- Closes the top of a vacuum gripper's case and hangs the whole tool on a robot's adapter plate.
- Datum: centre of the mounting face, seen from inside the case, x toward the locating pin.
- Adapter: 31.5 mm spigot and 6 mm pin at (25,0), each up to 5 mm long; four M6 bolts on a 90 mm circle, at 45° to x. Nothing may stand above the mounting face.
- Case: opening 111 x 94 mm, corners R6, with a ledge 10 mm down. M4 threads lie in it at (-49.5,41), (49.5,41), (49.5,-41) and (-46.5,-41), for M4 x 16 cap screws.
- An O-ring of 1.5 mm cord seals against the opening's wall.
- Round each M4 screw a 4.5 x 1 mm O-ring, in a seat in the ledge 6.6 mm wide and 0.8 mm deep, seals against the plate's inner face.
- A soft heat pad, 18 x 14 mm, presses on the inner face at (-12,-16).
- Load: 190 N downward, tool included. Splashing water.
- 1,000 a year; light, since the arm carries it.

The load is only 48 N a bolt, so threads and seals set the shape, not stress. I mill it from 6061 plate, which holds the spigot and pin fits and takes threads well.

The M6 holes are blind so that no water gets in: at 9 mm deep, with flat bottoms, they leave 1 mm of the 10 mm plate. The spigot recess is 6 mm deep and leaves 4 mm.

To save mass, four pockets 7 mm deep leave a 3 mm skin. Between them, 13 mm ribs run diagonally through the M6 threads to pads at the case screws. A solid middle of 31 mm radius holds recess and pin hole, and gives the heat pad a flat face.

The outline is 0.1 mm smaller than the opening on each side. With a groove 1.1 mm deep, the 1.5 mm cord has 1.2 mm of room, a 20% squeeze. Counterbores 4.2 mm deep sink the M4 heads.

CAD program (CadQuery, mm):

```python
"""Top plate. The mounting face is z = 0."""

import math
import cadquery as cq


def corners(x, y):
    return [(u * x, v * y) for v in (-1, 1) for u in (-1, 1)]


def square_on(pitch_circle):
    half = pitch_circle / 2 * math.cos(math.radians(45))
    return corners(half, half)


CLEAR = {2.5: 2.9, 3: 3.4, 4: 4.5}
LEAD_IN = 0.5
SEAT_W, SEAT_D, SEAT_R, SEAT_PLAY = 111, 94, 6, 0.1
CASE_X = 49.5
CASE_Y = 41
CASE_KEY = 3  # one screw stands so far in, so that the plate fits one way round only
CASE_SCREWS = [(-CASE_X, -CASE_Y), (CASE_X, -CASE_Y), (CASE_KEY - CASE_X, CASE_Y), (CASE_X, CASE_Y)]
PLATE_W, PLATE_D, PLATE_R = SEAT_W - 2 * SEAT_PLAY, SEAT_D - 2 * SEAT_PLAY, SEAT_R - SEAT_PLAY
GROOVE_W = 2
GROOVE_DEPTH = 1.1
GROOVE_IN = 2.5
CBORE_D = 8
CBORE_DEPTH = 4.2
TOP_T, TOP_POCKET, TOP_RIM, TOP_PAD, TOP_ISLAND_R, TOP_RIB, TOP_BLEND = 10, 7, 4, 13, 31, 13, 4.5
TOP_SCREWS = [(x, -y) for x, y in CASE_SCREWS]  # the top plate is drawn face down
FLANGE_PCD, FLANGE_RECESS_D, FLANGE_RECESS, DOWEL_D, DOWEL_DEPTH, DOWEL_AT = 90, 31.5, 6, 6, 6, (25, 0)  # recess and dowel hole take the adapter's spigot and pin
FLANGE_DRILL = 9  # blind, so that no water gets in
FLANGE_BOLTS = square_on(FLANGE_PCD)


def plate_outline(z, height, inset=0):
    return (
        cq.Workplane("XY", origin=(0, 0, z))
        .rect(PLATE_W - 2 * inset, PLATE_D - 2 * inset)
        .extrude(height)
        .edges("|Z")
        .fillet(PLATE_R - inset)
    )


def drill(part, points, diameter, depth):
    """Round holes from the face z = 0 up into the plate."""
    tool = cq.Workplane("XY").pushPoints(points).circle(diameter / 2).extrude(depth)
    return part.cut(tool)


def end_plate(thickness, screws):
    """An end plate, outer face on z = 0: lead-in, seal groove, and four screw holes."""
    plate = plate_outline(0, thickness).faces(">Z").edges().chamfer(LEAD_IN)
    groove_z = thickness - GROOVE_IN - GROOVE_W / 2
    groove = plate_outline(groove_z, GROOVE_W, -1).cut(plate_outline(groove_z, GROOVE_W, GROOVE_DEPTH))
    plate = plate.cut(groove)
    plate = drill(plate, screws, CLEAR[4], thickness)
    return drill(plate, screws, CBORE_D, CBORE_DEPTH)


def top_pockets():
    """Four reliefs under the top plate; the ribs between them carry the flange threads out to the corner pads."""
    base = cq.Workplane("XY", origin=(0, 0, TOP_T - TOP_POCKET))
    diagonal = base.transformed(rotate=(0, 0, 45))
    island = diagonal.circle(TOP_ISLAND_R).extrude(TOP_POCKET)
    rib_1 = diagonal.rect(2 * PLATE_W, TOP_RIB).extrude(TOP_POCKET)
    rib_2 = diagonal.rect(TOP_RIB, 2 * PLATE_W).extrude(TOP_POCKET)
    pads = base.pushPoints(corners(PLATE_W / 2, PLATE_D / 2)).rect(2 * TOP_PAD, 2 * TOP_PAD).extrude(TOP_POCKET)
    return (
        base.rect(PLATE_W - 2 * TOP_RIM, PLATE_D - 2 * TOP_RIM)
        .extrude(TOP_POCKET)
        .cut(island)
        .cut(rib_1)
        .cut(rib_2)
        .cut(pads)
        .edges("|Z")
        .fillet(TOP_BLEND)
    )


plate = end_plate(TOP_T, TOP_SCREWS).cut(top_pockets())
plate = drill(plate, [(0, 0)], FLANGE_RECESS_D, FLANGE_RECESS)
plate = drill(plate, [DOWEL_AT], DOWEL_D, DOWEL_DEPTH)
plate = drill(plate, [DOWEL_AT], DOWEL_D - 0.2, DOWEL_DEPTH + 0.6)
plate = (
    plate.faces("<Z")
    .edges("%CIRCLE")
    .filter(lambda e: e.Center().Length < TOP_ISLAND_R)
    .chamfer(LEAD_IN)
)
plate = drill(plate, FLANGE_BOLTS, 6, FLANGE_DRILL)

result = plate
```
